The job here is the iron core under a servomotor's magnets, 160 mm long, built from sheet. The year's need is 2,000 cores.

It goes on a 42.04 mm shaft seat with one keyway, 6 mm wide, whose floor lies 18.5 mm from the axis. The core must be tight on the seat and carry 148 N m at peak.

Ten magnets lie round it in each ring. Each is an arc of 31° with an inner radius of 33.54 mm and 3.36 mm thickness, bonded on with 0.04 mm of glue. Something has to space them evenly while the glue sets, without leading much flux from one magnet to the next. The core closes the magnets' flux, so keep the iron between shaft and magnets mostly solid. The top speed is 3,000 rpm.

The sheet is 0.5 mm M400-50A from a progressive die, 320 to a core.

The outside is 67 mm, which leaves the glue its 0.04 mm. Between neighbouring magnets there is 5°, or 2.9 mm at the rim. A rib 2.4 mm wide fills most of that and sets the spacing. It stands only 0.8 mm high against magnets of 3.36 mm, so it leads little flux across.

The bore is 42 mm, a 0.04 mm press on the shaft. A tab 5.96 mm wide reaches 2 mm into the keyway and clears its floor by 0.5 mm. Even if the tabs alone carried the peak, each would see 148,000 / 20 / 320 = 23 N.

Ten 4 mm holes at 27 mm radius serve as pilots in the die and save a little weight. They leave 4 mm of iron toward the bore and 4.5 mm toward the rim.

The model, in build123d:

```python
"""Rotor lamination."""

from build123d import *

CORE_D = 42
CORE_KEY_W = 6
SHEET = 0.5
POLES = 10
ROTOR_D = 67
ROTOR_RIB_W, ROTOR_RIB_H, ROTOR_HOLE_D, ROTOR_HOLE_R = 2.4, 0.8, 4, 27
CORE_TAB_H = 2
CORE_TAB_PLAY = 0.04

with BuildPart() as lamination:
    with BuildSketch():
        Circle(ROTOR_D / 2)
        with PolarLocations(ROTOR_D / 2, POLES, 180 / POLES):  # ribs that space the magnets
            RectangleRounded(2 * ROTOR_RIB_H, ROTOR_RIB_W, 0.3)
        with PolarLocations(ROTOR_HOLE_R, POLES):
            Circle(ROTOR_HOLE_D / 2, mode=Mode.SUBTRACT)
        Circle(CORE_D / 2, mode=Mode.SUBTRACT)
        with Locations((0, CORE_D / 2)):  # tab in the shaft's long keyway
            RectangleRounded(CORE_KEY_W - CORE_TAB_PLAY, 2 * CORE_TAB_H, 0.5)
    extrude(amount=SHEET)

result = lamination.part
```
